- It closes the top of a built-in motor, holds the rotor's upper bearing and carries a holding brake.
- Datum: the flat land around the motor, and the motor's axis.
- Motor bore in the land: 38 mm. The stator sits in it; its windings end 2.5 mm below the land. The air gap is 0.5 mm.
- Bearing 6 × 13 × 5 mm, inner ring 8.2 outside: from 2 mm below the land to 3 mm above. Its outer ring must be free to move endwise.
- Four M3 threads in the land, on a 32 mm square.
- Brake: 32 mm across, three M2 screws on a 28 mm circle, 0.14 N m. Its disc hub lies 1.6 to 5.9 mm above the brake's foot and runs on the shaft between 3 and 10 mm.
- Housing walls cut across two corners, 27.5 mm from the axis on the diagonals.
- Yearly need: 40, inside a sealed housing.

With only 0.5 mm of air gap, the bearing has to be centred on the same bore as the stator. A spigot of 37.96 mm drops 2 mm into that bore and stops 0.5 mm above the windings.

The bearing seat is cut from the spigot side, 13.02 mm wide and 5.2 mm deep. The outer ring can slide and has 0.2 mm of end float. A 10.5 mm hole clears the shaft and inner ring and leaves a 0.8 mm lip above the bearing.

The plate is 4 mm thick, which places the disc hub at 5.6 to 9.9 mm, within the shaft's brake length. The brake's 0.14 N m puts only 10 N on its screw circle. Those threads pass through plate and spigot, 6 mm in all.

A 40 mm square carries the four M3 screws. Its sharp corners would reach 28.3 mm and hit the walls; an R4 brings them to 26.6 mm. It is milled from 7075 and left bare.

The model, in CadQuery:

```python
"""Motor bridge."""

import math
import cadquery as cq

CLEAR = {2: 2.4, 2.5: 2.9, 3: 3.4, 4: 4.5}
LEAD = 0.3  # lead-in chamfer of seats and shaft ends
PLAY = 0.04  # play of the spigot in the motor bore, on the diameter
SLIP, FLOAT = 0.02, 0.2  # play of a bonded or floating ring in its seat, and end float of a shaft's upper bearing
B686 = (6, 13, 5, 8.2)
SEAT_RELIEF_D = 10.5
STATOR_D = 38
BRIDGE_W = 40
BRIDGE_R = 4
BRIDGE_T = 4
SPIGOT_H = 2
BRIDGE_PITCH = 32
BRAKE_PCD = 28
BRIDGE_SCREWS = [(sx * BRIDGE_PITCH / 2, sy * BRIDGE_PITCH / 2) for sx in (-1, 1) for sy in (-1, 1)]
BRAKE_SCREWS = [(BRAKE_PCD / 2 * math.cos(math.radians(a)), BRAKE_PCD / 2 * math.sin(math.radians(a))) for a in (90, 210, 330)]

bottom = cq.Workplane("XY", origin=(0, 0, -SPIGOT_H))
top = cq.Workplane("XY", origin=(0, 0, BRIDGE_T))

spigot = cq.Workplane("XY").circle(STATOR_D / 2 - PLAY / 2).extrude(-SPIGOT_H)
seat = bottom.circle((B686[1] + SLIP) / 2).extrude(B686[2] + FLOAT)
relief = bottom.circle(SEAT_RELIEF_D / 2).extrude(SPIGOT_H + BRIDGE_T)
bridge_holes = top.pushPoints(BRIDGE_SCREWS).circle(CLEAR[3] / 2).extrude(-BRIDGE_T)
brake_holes = top.pushPoints(BRAKE_SCREWS).circle(2 / 2).extrude(-(SPIGOT_H + BRIDGE_T))

result = (
    cq.Workplane("XY")
    .box(BRIDGE_W, BRIDGE_W, BRIDGE_T, centered=(True, True, False))
    .edges("|Z")
    .fillet(BRIDGE_R)
    .union(spigot)
    .cut(seat)
    # rims of the spigot and of the bearing seat
    .faces("<Z")
    .edges()
    .chamfer(LEAD)
    .cut(relief)
    .cut(bridge_holes)
    .cut(brake_holes)
)
```
